Sleeve for a slide-in lithium battery of about 120 g, 60,000 a year. Owners swap it by hand. It mustn't go in upside down, and it mustn't feed a fire.

Datum: the end wall of the aircraft's tunnel, y toward the tail, x and z from the tunnel's axis.
- Tunnel: 38.2 x 25.4 mm at y = 0, growing 0.55 degrees a side, corners 2.5 mm. The first 8 mm are narrower, 37.9 x 25.1 at y = 0. Its floor has a groove at x = 9, about 1.8 mm wide and 2 mm deep, from y = 60 to the tail, where it is 2.4 mm wide; the roof has none.
- Catch faces in the aircraft at y = 85.65, from x = ±20.17 outward at z = 0.
- Inside: two cells of 34 x 68 x 10.4 mm, stacked, from y = 8.5, with a foam pad 1.5 mm thick ahead of them.
- Socket at z = 8.5: flange 14 x 5.6 x 1 mm, body 10.9 x 4.9. It is pushed hard at every insertion.
- A cap closes the case at y = 90. It leaves 4 mm deep notches at both sides, within z = ±5.

Because of the cells the plastic is PC-ABS of V0 grade. The sleeve is moulded on a long core, and that core needs taper. The tunnel's 0.55 degrees serves as the draft, so the case follows it with 0.2 mm a side, and 0.05 mm in the narrow end, which centres the socket.

Walls are 1 mm. The end wall is 2 mm thick at the socket, whose flange lies in a recess on the outside, so the wall takes the push and not the glue. Four ribs end at y = 7 and back the pad ahead of the cells.

A rib under the case, 2 mm high, 1.2 mm wide at its front and 1.8 mm at the tail, runs in the groove. Upside down it meets the aircraft and stops the pack well short of home.

Each latch is a tongue cut free in the side wall, 8 mm wide and 1.8 mm thick, thinning to 1.2. It grips the catch by 0.85 mm. Pressed at its end, 24 mm from the root, it moves the hook by about 0.25 mm per newton, so 4 N frees it.

The part in CadQuery (millimetres):

```python
"""Battery case, in the aircraft's axes: the brief's datum lies at x = 0, y = 8, z = 40."""

import math
import cadquery as cq

WALL = 1.2
DRAFT, LEAST_DRAFT = 0.7, 0.55
PLAY = 0.1  # between mouldings that nest
LEAD_IN = 0.4
TUNNEL_FRONT = 8
TUNNEL_HALF = 19.1
TUNNEL_HIGH = 25.4
BATTERY_Z = 40
BATTERY_PLAY, BATTERY_END, BATTERY_WALL = 0.2, 98, 1
KEY_X, KEY_FRONT, KEY_RIB = 9, 68, (1.2, 2)  # upside down, the pack stops on this rib 30 mm short of home
LATCH_ROOT = 78
LATCH_CATCH = 93.4
LATCH_HALF = 4
LATCH_BARB = 1.3
CAP_END = 102
LATCH_THICK, LATCH_TAPER, LATCH_TIP = 1.8, 88, 1.2  # 4 N on each tab frees the pack
CELL_FRONT = 16.5
END_PAD, END_PAD_FITTED, CELL_STOPS = (28, 18, 2), 1.5, (-13, -9, 9, 13)
PLUG_Z = 48.5


def slope(angle):
    return math.tan(math.radians(angle))


def drafted(wide, high, at, front, end, angle=DRAFT):
    """A block centred on at = (x, z) that narrows from front toward end."""
    inset = (end - front) * slope(angle)
    return (
        cq.Workplane("XZ", origin=(at[0], front, at[1]))
        .rect(wide, high)
        .workplane(offset=front - end)
        .rect(wide - 2 * inset, high - 2 * inset)
        .loft(ruled=True)
    )


def tunnel(inset, front, end):
    """The battery's room, or with an inset the battery."""

    def section(y):
        i = inset - (y - TUNNEL_FRONT) * slope(LEAST_DRAFT)
        return cq.Sketch().rect(2 * (TUNNEL_HALF - i), TUNNEL_HIGH - 2 * i).vertices().fillet(2.5 - i)

    return (
        cq.Workplane("XZ", origin=(0, front, BATTERY_Z))
        .placeSketch(section(front), section(end).moved(cq.Location(cq.Vector(0, 0, front - end))))
        .loft(ruled=True)
    )


def battery_key(end):
    """The rib under the pack."""
    low = BATTERY_Z - TUNNEL_HIGH / 2 - (KEY_FRONT - TUNNEL_FRONT) * slope(LEAST_DRAFT) + BATTERY_PLAY
    high = KEY_RIB[1] + 0.5
    return drafted(KEY_RIB[0], high, (KEY_X, low + 0.5 - high / 2), KEY_FRONT, end, -LEAST_DRAFT)


def battery_half(y):
    """Half the case's width at y."""
    return TUNNEL_HALF - BATTERY_PLAY + (y - TUNNEL_FRONT) * slope(LEAST_DRAFT)


def latch_strip():
    """Thickens the left tongue, and ahead of it guides the cells."""
    front, x = TUNNEL_FRONT + BATTERY_PLAY + BATTERY_WALL / 2, battery_half
    plan = [
        (x(front) - LATCH_THICK, front),
        (x(front) - 0.5, front),
        (x(LATCH_CATCH) - 0.5, LATCH_CATCH),
        (x(LATCH_CATCH) - LATCH_TIP, LATCH_CATCH),
        (x(LATCH_TAPER) - LATCH_THICK, LATCH_TAPER),
    ]
    grow = (LATCH_ROOT + 3 - front) * slope(LEAST_DRAFT)
    tongue = drafted(50 + 2 * grow, 2 * (LATCH_HALF + grow), (0, BATTERY_Z), front, CAP_END, LEAST_DRAFT)
    return cq.Workplane("XY").polyline(plan).close().extrude(2 * BATTERY_Z).intersect(tongue)


front, x = TUNNEL_FRONT + BATTERY_PLAY, battery_half(LATCH_CATCH)
latch = [
    (x - 0.8, LATCH_CATCH - 3),
    (x - 0.1, LATCH_CATCH - 3),
    (x + LATCH_BARB, LATCH_CATCH - 0.4),
    (x + LATCH_BARB, LATCH_CATCH),
    (x - 0.1, LATCH_CATCH),
    (x - 0.2, CAP_END + 1),
    (x - LATCH_TIP + 0.1, CAP_END + 1),
    (x - LATCH_TIP, LATCH_CATCH),
]

case = tunnel(BATTERY_PLAY, front, BATTERY_END).faces("<Y").edges().chamfer(LEAD_IN)
case = case.union(battery_key(BATTERY_END))
case = case.cut(tunnel(BATTERY_PLAY + BATTERY_WALL, front + BATTERY_WALL, CAP_END))

strip = latch_strip()
case = case.union(strip).union(strip.mirror("YZ"))
for z in (BATTERY_Z - LATCH_HALF - 0.5, BATTERY_Z + LATCH_HALF + 0.5):
    case = case.cut(drafted(50, 1, (0, z), LATCH_ROOT, CAP_END + 5, -LEAST_DRAFT))

barb = (
    cq.Workplane("XY", origin=(0, 0, BATTERY_Z - LATCH_HALF + 0.5))
    .polyline(latch)
    .close()
    .extrude(2 * LATCH_HALF - 1)
)
case = case.union(barb).union(barb.mirror("YZ"))

low = BATTERY_Z - TUNNEL_HIGH / 2 + BATTERY_PLAY + BATTERY_WALL / 2  # ribs that stop the cells short of the socket
top = BATTERY_Z + END_PAD[1] / 2
for at in CELL_STOPS:
    case = case.union(drafted(WALL, top - low, (at, (low + top) / 2), front + 0.5, CELL_FRONT - END_PAD_FITTED))

pad_low, pad_top = PLUG_Z - 3.9, 2 * BATTERY_Z - low
case = case.union(
    cq.Workplane("XZ", origin=(0, front + 2, (pad_low + pad_top) / 2)).rect(18, pad_top - pad_low).extrude(1.5)
)

# The socket's flange lies outside the end wall, which takes the plug's push.
socket_recess = (
    cq.Workplane("XZ", origin=(0, front + 1, PLUG_Z))
    .rect(14 + PLAY, 5.6 + PLAY)
    .extrude(1)
    .edges("|Y")
    .fillet(0.5 + PLAY / 2)
)
socket_hole = cq.Workplane("XZ", origin=(0, front + 2, PLUG_Z)).rect(11, 5).extrude(2).edges("|Y").fillet(0.5)
case = case.cut(socket_recess).cut(socket_hole)

result = case
```
